A sprung arm that carries a robot's drive wheel needs a bearing tube at its pivot. The arm is 15.9 mm mild steel plate with a 36.1 mm bore, and the tube becomes one piece with it. Measured along the axis from the tube's inner end, the arm lies from 20 to 35.9 mm. Fixed blocks stand at −3.3 and 79.3 mm. Two bronze bushes, 24 mm outside and 18 mm long with a 3 mm flange, run on an 18 mm pin, one at each end. The arm swings 2.5 degrees each way. The wheel, 340 mm away, can push sideways with 0.85 kN, which twists the tube across its axis with 290 N m. Dust is present. The yearly need is 600.

The sideways push governs. The bushes' seats are centred 61 mm apart, so 290 N m puts 4.8 kN on each, or 18 MPa over 18 x 15 mm of bronze. I therefore use the whole space between the blocks: 76 mm of tube plus two 3 mm flanges leaves 0.3 mm at each side.

The tube is turned from mild steel bar, which welds readily to the arm. It is 36 mm in diameter where it passes through the plate and steps up to 40 mm at 35.9 mm. That shoulder seats on the arm's outer face and sets the tube's position before welding. The bending there is about 155 N m, only 28 MPa in the 40 mm section.

The 24 mm bore runs straight through. Welding distorts it, so it is reamed for both bushes afterwards, in one pass that keeps them in line. Half-millimetre chamfers break the outer ends. The bore's two mouths get the same 0.5 mm chamfer after reaming. At a sharp mouth the bush could start askew, and a burr could hold its flange off the end face, with only 0.3 mm to spare beside it.

CAD program (OpenSCAD, mm):

```openscad
// Pivot tube.

$fn = 96;

PL16 = 15.88;
LEAD_IN = 0.5;  // chamfer on the outer edge and the bore's mouth at each end
ARM_IN = 287;
ARM_OUT = ARM_IN + PL16;
TUBE_IN = 267;
TUBE_L = 76;
TUBE_D = 36;
PIVOT_BUSH = [18, 24, 18, 30, 3];

c = LEAD_IN;
step = ARM_OUT - TUBE_IN;
bore = PIVOT_BUSH[1];

module tube() {
    r_bore = bore / 2;
    r_tube = TUBE_D / 2;
    r_head = (TUBE_D + 4) / 2;

    rotate_extrude()
        polygon([
            [r_bore + c, 0],
            [r_tube - c, 0],
            [r_tube, c],
            [r_tube, step],
            [r_head, step],
            [r_head, TUBE_L - c],
            [r_head - c, TUBE_L],
            [r_bore + c, TUBE_L],
            [r_bore, TUBE_L - c],
            [r_bore, c]
        ]);
}

tube();
```
